Inside a robot's torso, one piece must hold the battery and the power board. Datum: top of the floor on the vertical waist axis; x forward, y left, z up, in mm.

- Battery: 44 × 73 × 48 (x, y, z), 330 g, centred at (15.5, −19.5, 38). It slides out forwards; a cover stops it there. Its leads leave the top at x 29, y −8.
- Board: upright, its face toward the battery at y 41.4, with screw holes at x −11 and 36, z 24.5 and 67.5. Its plugs stand 16 off that face and need 5.5 more to pull out. They must be reachable with the battery removed.
- Floor: 3.2 holes at x 2 and 33, y −52 and 34.
- A bearing hub rises to z 11.6 on the axis.
- Walls: x 40 in front, y −62 at the right.

Indoors, with occasional falls. 60 a year.

The battery leaves forwards, so I make a box that is open in front, with 1.6 mm walls and 0.4 mm of room on each side of the pack. A slot in its roof, open to the front, lets the leads slide out with it.

The hub decides the height. Four feet lift the underside 12 mm off the floor, 0.4 over the hub. The two left feet stand outside the box, over their floor holes, and are tied to it by arms.

The left wall also carries the board, on four posts of 6 mm. They are 22.4 mm long, because a plug needs 16 + 5.5 = 21.5 to come out. A window of 38 by 41 mm in that wall gives a hand the way to the plugs once the battery is out.

Walls, posts and feet in one piece suit filament printing at 60 a year. It is printed in PLA with the opening upward. The wall that carries the board reaches 6 mm further back than the rear wall, so the rear wall needs support that high under it; the posts, arms and feet need support too. Tapping screws run in pilot holes in feet and posts.

The model, in FreeCAD:

```python
"""Battery box. Z counts from the waist's centre, 26 below the top of the floor. Open to the front, on four feet; its left wall carries the power board on four posts, and has a window to its plugs."""

import FreeCAD as App
import Part
from FreeCAD import Vector

SLIP = 0.2  # a side, round a part that is pushed into a print
PILOT22 = 1.7
PILOT29 = 2.3
TORSO_Z = (22, 142)
FLOOR_T = 4
FLOOR = TORSO_Z[0] + FLOOR_T
PACK_SIZE, PACK_AT, BOX_T = (44, 73, 48), (15.5, -19.5, 64), 1.6  # 2 x 2 cells of 21.7 x 70.9 with strips and wrap, under a 4 mm protection board
PACK_LEADS = (29, -8)  # where they leave its top
BOX_SCREWS = [(x, y) for x in (2, 33) for y in (-52, 34)]  # at the holes in the floor
BOARD_SIZE, BOARD_AT, BOARD_T, BOARD_EDGE = (54, 50), (12.5, 43, 72), 1.6, 3.5  # its plugs face the battery
BOX_WINDOW = (-6, 32, 45, 86)  # x and z of the opening in the battery box, through which the board's plugs, fuse and terminal are reached
BOARD_HOLES = [(x * (BOARD_SIZE[0] / 2 - BOARD_EDGE), y * (BOARD_SIZE[1] / 2 - BOARD_EDGE)) for x in (-1, 1) for y in (-1, 1)]
WAYS = {"X": Vector(1, 0, 0), "Y": Vector(0, 1, 0), "Z": Vector(0, 0, 1)}


def block(x0, x1, y0, y1, z0, z1):
    corner = Vector(min(x0, x1), min(y0, y1), min(z0, z1))
    return Part.makeBox(abs(x1 - x0), abs(y1 - y0), abs(z1 - z0), corner)


def rounded(body, axis, radius):
    """Rounds the edges of a block that run along the axis."""
    edges = [e for e in body.Edges if abs(e.tangentAt(e.FirstParameter).dot(WAYS[axis])) > 0.9]
    return body.makeFillet(radius, edges)


BOARD_SCREWS = [(BOARD_AT[0] + x, BOARD_AT[2] + z) for x, z in BOARD_HOLES]

x0, x1, y0, y1, z0, z1 = [c + side * (s / 2 + 2 * SLIP) for c, s in zip(PACK_AT, PACK_SIZE) for side in (-1, 1)]
left, low, high = BOARD_AT[0] - BOARD_SIZE[0] / 2, BOARD_AT[2] - BOARD_SIZE[1] / 2, BOARD_AT[2] + BOARD_SIZE[1] / 2
wall, face = y1 + BOX_T, BOARD_AT[1] - BOARD_T

box = block(x0 - BOX_T, x1, y0 - BOX_T, wall, z0 - BOX_T, z1 + BOX_T)
box = box.fuse(rounded(block(left, left + BOARD_SIZE[0], wall - 3, wall, low, high), "Y", 3)).removeSplitter()
box = box.cut(block(*BOX_WINDOW[:2], wall - 3, wall, z1 + BOX_T, high))  # the leads pass between the upper posts

feet = []
for x, y in BOX_SCREWS:
    feet.append(block(x - 4, x + 4, y - 3.5, y + 3.5, FLOOR, z0 + 3))
    feet.append(block(x - 4, x + 4, y, y1, z0 - BOX_T, z0 + 3))
box = box.multiFuse(feet).removeSplitter()

box = box.cut(block(x0, x1 + 3, y0, y1, z0, z1))
box = box.cut([Part.makeCylinder(PILOT29 / 2, 7, Vector(x, y, FLOOR), WAYS["Z"]) for x, y in BOX_SCREWS])
box = box.cut(rounded(block(*BOX_WINDOW[:2], y1, wall, *BOX_WINDOW[2:]), "Y", 3))
box = box.multiFuse([Part.makeCylinder(3, face - wall, Vector(x, wall, z), WAYS["Y"]) for x, z in BOARD_SCREWS]).removeSplitter()
box = box.cut([Part.makeCylinder(PILOT22 / 2, 9, Vector(x, face - 9, z), WAYS["Y"]) for x, z in BOARD_SCREWS])
box = box.cut(rounded(block(PACK_LEADS[0] - 6, x1 + 3, PACK_LEADS[1] - 4, PACK_LEADS[1] + 6, z1, z1 + BOX_T), "Z", 2))  # the pack's leads slide out through this

result = box.removeSplitter()
Part.show(result)
```
